This block joins a 16 mm gearhead to the front housing of a vacuum actuator and carries the rear end stop. Datum: its front face, on the axis.

In front, a 16.96 mm spigot enters 1.5 mm. M2 screws arrive at x = -8, z = ±8, and M1.6 x 16 screws must pass forward at x = 7.5, z = ±7.5. A stop ring, 13.45 mm across, occupies 2.9 to 7.9 mm and is locked by an M3 set screw from below. It may see 0.9 N m in an accident.

The gearhead's face sits at 17 mm, with an 8 mm pilot and four M2 threads, 3.5 mm deep, on a 12 mm circle. A 9 mm sleeve turns inside, back to 12.5 mm. Its set screw at 9.5 mm must be reachable from +x. On that side there are also an optical sensor at 3.3 mm, which reaches in to x = 7.9 mm and whose 3.85 mm wide flag slides in from the front on a floor at x = 7.7 mm, a cover screw at 10.5 mm, z = 4.8, and a 5 mm cable grommet at the rear. The front housing is 20 mm square. We need 200 a year.

Alignment decides how this block is made. The 17 mm register, the 13.5 mm ring seat and the 8 mm pilot bore are milled in one holding from 6061 bar, so the gearhead is centred on the front housing's axis. What keeps it square is the floor of the rear recess, which is milled in a second holding with the block resting on its front face. The block is 20 x 20 x 20 mm.

A 2 mm wall carries the gearhead. Its screws go in from the front through 4.3 mm bores, and M2 x 5 screws then have 3 mm of thread in the gearhead. They must be fitted before the stop ring, which covers them. Behind the wall a 16.2 mm recess, 3 mm deep, takes the gearhead's case.

The ring rests on a step where the bore narrows to 10.5 mm, which still clears the sleeve. A 3.4 mm hole from the side admits the key for the sleeve's set screw. The M1.6 heads sink 7.5 mm into the rear face. A shallow saddle, 0.4 mm deep, beds the cable's grommet.

The model, in FreeCAD:

```python
"""Rear block, with y = 0 at its front face.

The constants that end in _Y, and the y values in POCKET_TO, COVER_SCREWS and SENSOR_YS, count from the front of the front housing, BODY_L ahead.
"""

from math import cos, radians, sin, sqrt
import FreeCAD as App
import Part
from FreeCAD import Vector

TRAVEL, OVERTRAVEL = 25, 1
EDGE = 0.3  # edge break and lead-in
COARSE = {1.6: 0.35, 2: 0.4, 3: 0.5}  # ISO 261 pitches
CLEARANCE = {1.6: 1.8, 2: 2.2}  # ISO 273, medium and fine
M3, M2, M1_6 = 3, 2, 1.6
SIDE = 20
BODY_L = 40
HALF = SIDE / 2
FACE_HOLE_PITCH = 15
FACE_HOLES = [(i * FACE_HOLE_PITCH / 2, k * FACE_HOLE_PITCH / 2) for i in (-1, 1) for k in (-1, 1)]
EAR_SCREW_PITCH = 16
EAR_SCREWS = [(-EAR_SCREW_PITCH / 2, k * EAR_SCREW_PITCH / 2) for k in (-1, 1)]  # M2, through the ears at the rear of the front housing
TIE_SCREWS = FACE_HOLES[2:]  # two more, from the rear on the cover side
TAP_DEPTH, TAP_DRILL_DEPTH = 4.5, 6  # blind holes
CAVITY_D = 13.5
SPIGOT_D = 17
SEAT_L = 6
CHANNEL_X = 7.7
SENSOR_POCKET = (4, 6.5, 1.6)  # length, width and corner radius
ZERO_Y = 34
FLANGE_T = 1
SHANK_END = SEAT_L + FLANGE_T
DOG_H = 0.3
DOG_BITE = 0.15
STOP_GAP = 2 * DOG_H - DOG_BITE
DISC_L = 8
DISC_Y = SHANK_END + STOP_GAP + OVERTRAVEL + TRAVEL
POINTER_W = 2 * (ZERO_Y - DISC_Y)
TRACK_W = 2
BLOCK_L = 20
GEAR_RECESS_D, GEAR_RECESS_L, BLOCK_WALL = 16.2, 3, 2
BLOCK_CAVITY_D, BLOCK_CAVITY_L = 10.5, BLOCK_L - GEAR_RECESS_L - BLOCK_WALL
REGISTER_L, GEAR_BORE_D = 1.7, 4.3
TIE_BORE_D, TIE_BORE_L = 3.3, 7.5
ACCESS_D, ACCESS_Y = 3.4, 49.5  # for the set screw of the sleeve
STOP_L = 5
STOP_Y = DISC_Y + DISC_L + OVERTRAVEL + STOP_GAP
STOP_SEAT_L, STOP_SCREW_Y = STOP_Y + STOP_L - BODY_L, STOP_Y + STOP_L / 2
GEAR_PILOT_D = 8
GEAR_PCD = 12
GEAR_SCREWS = [(GEAR_PCD / 2 * cos(radians(a)), GEAR_PCD / 2 * sin(radians(a))) for a in range(45, 360, 90)]
POCKET_TO = 57.8
COVER_SCREWS = [(14, -4.8), (50.5, 4.8)]
CABLE_D = 4
GROMMET_WALL, GROMMET_L = 0.5, 8
GROMMET_D = CABLE_D + 2 * GROMMET_WALL
SADDLE_DEPTH = 0.4
CLAMP_L, CLAMP_PLAY = 5, 0.1
CLAMP_Y = POCKET_TO - CLAMP_PLAY - CLAMP_L / 2
GROMMET_Y = CLAMP_Y - CLAMP_L / 2 - EDGE
FLAG_L = 5
VANE_L = 2.4
FLAG_Y = DISC_Y + POINTER_W + TRACK_W / 2
SENSOR_SLIT = 0.3
SENSOR_LEAD = VANE_L + (OVERTRAVEL - SENSOR_SLIT) / 2
SENSOR_YS = [FLAG_Y - TRAVEL - SENSOR_LEAD, FLAG_Y + FLAG_L + SENSOR_LEAD]
X, Y, Z = Vector(1, 0, 0), Vector(0, 1, 0), Vector(0, 0, 1)


def half_section(*points):
    """The half section (radius, y) of a round piece."""
    return Part.Face(Part.makePolygon([Vector(r, y, 0) for r, y in points + points[:1]]))


def drill(shape, spots, d, y, depth):
    """Cut holes at the spots (x, z), from y towards the rear."""
    for x, z in spots:
        shape = shape.cut(Part.makeCylinder(d / 2, depth, Vector(x, y, z), Y))
    return shape


block = Part.makeBox(SIDE, BLOCK_L, SIDE, Vector(-HALF, 0, -HALF))
block = block.makeChamfer(EDGE, [e for e in block.Edges if abs(e.CenterOfMass.y - BLOCK_L / 2) < 1e-4])
block = block.makeChamfer(EDGE, [e for e in block.Edges if abs(e.CenterOfMass.y - BLOCK_L / 2) > BLOCK_L / 2 - 1e-4])

# Register for the spigot, seat of the stop ring, room for the sleeve, pilot bore and recess for the gearhead
seat = BLOCK_L - GEAR_RECESS_L
bore = half_section((0, 0), (SPIGOT_D / 2 + EDGE, 0), (SPIGOT_D / 2, EDGE), (SPIGOT_D / 2, REGISTER_L),
                    (CAVITY_D / 2 + EDGE, REGISTER_L), (CAVITY_D / 2, REGISTER_L + EDGE), (CAVITY_D / 2, STOP_SEAT_L),
                    (BLOCK_CAVITY_D / 2, STOP_SEAT_L), (BLOCK_CAVITY_D / 2, BLOCK_CAVITY_L),
                    (GEAR_PILOT_D / 2, BLOCK_CAVITY_L), (GEAR_PILOT_D / 2, seat - EDGE), (GEAR_PILOT_D / 2 + EDGE, seat),
                    (GEAR_RECESS_D / 2, seat), (GEAR_RECESS_D / 2, BLOCK_L - EDGE), (GEAR_RECESS_D / 2 + EDGE, BLOCK_L),
                    (0, BLOCK_L))
block = block.cut(bore.revolve(Vector(0, 0, 0), Y, 360))

# Screws of the gearhead, and the set screw of the stop ring
block = drill(block, GEAR_SCREWS, GEAR_BORE_D, 0, BLOCK_CAVITY_L)
block = drill(block, GEAR_SCREWS, CLEARANCE[M2], 0, seat)
block = block.cut(Part.makeCylinder(M3 / 2, HALF, Vector(0, STOP_SCREW_Y - BODY_L, 0), -Z))

# Ear screws and tie screws
block = drill(block, EAR_SCREWS, M2, 0, TAP_DEPTH)
block = drill(block, EAR_SCREWS, M2 - COARSE[M2], 0, TAP_DRILL_DEPTH)
block = drill(block, TIE_SCREWS, CLEARANCE[M1_6], 0, BLOCK_L)
block = drill(block, TIE_SCREWS, TIE_BORE_D, BLOCK_L - TIE_BORE_L, TIE_BORE_L)

# Pocket of the rear sensor, open to the channel of the flag
length, width, corner_r = SENSOR_POCKET
pocket_end = SENSOR_YS[1] - BODY_L + length / 2
pocket = Part.makeBox(HALF, 2 * pocket_end, width, Vector(CHANNEL_X, -pocket_end, -width / 2))
pocket = pocket.makeFillet(corner_r, [e for e in pocket.Edges if abs(e.CenterOfMass.x - CHANNEL_X - HALF / 2) < 1e-4])
block = block.cut(pocket)

# Key hole and cover screw
screw_y, screw_z = COVER_SCREWS[1]
block = block.cut(Part.makeCylinder(ACCESS_D / 2, HALF, Vector(HALF, ACCESS_Y - BODY_L, 0), -X))
block = block.cut(Part.makeCylinder(M2 / 2, TAP_DRILL_DEPTH, Vector(HALF, screw_y - BODY_L, screw_z), -X))

# Saddle for the grommet of the cable
r = GROMMET_D / 2
centre = Vector(HALF + r - SADDLE_DEPTH, GROMMET_Y - BODY_L, 0)
tip, side = centre - Y * r, centre + X * r
rear_side, rear = side + Y * GROMMET_L, centre + Y * GROMMET_L
grommet = Part.Face(Part.Wire([
    Part.Arc(tip, centre + Vector(r / sqrt(2), -r / sqrt(2), 0), side).toShape(),
    Part.LineSegment(side, rear_side).toShape(),
    Part.LineSegment(rear_side, rear).toShape(),
    Part.LineSegment(rear, tip).toShape(),
]))
block = block.cut(grommet.revolve(centre, Y, 360))

result = block.removeSplitter()
Part.show(result)
```
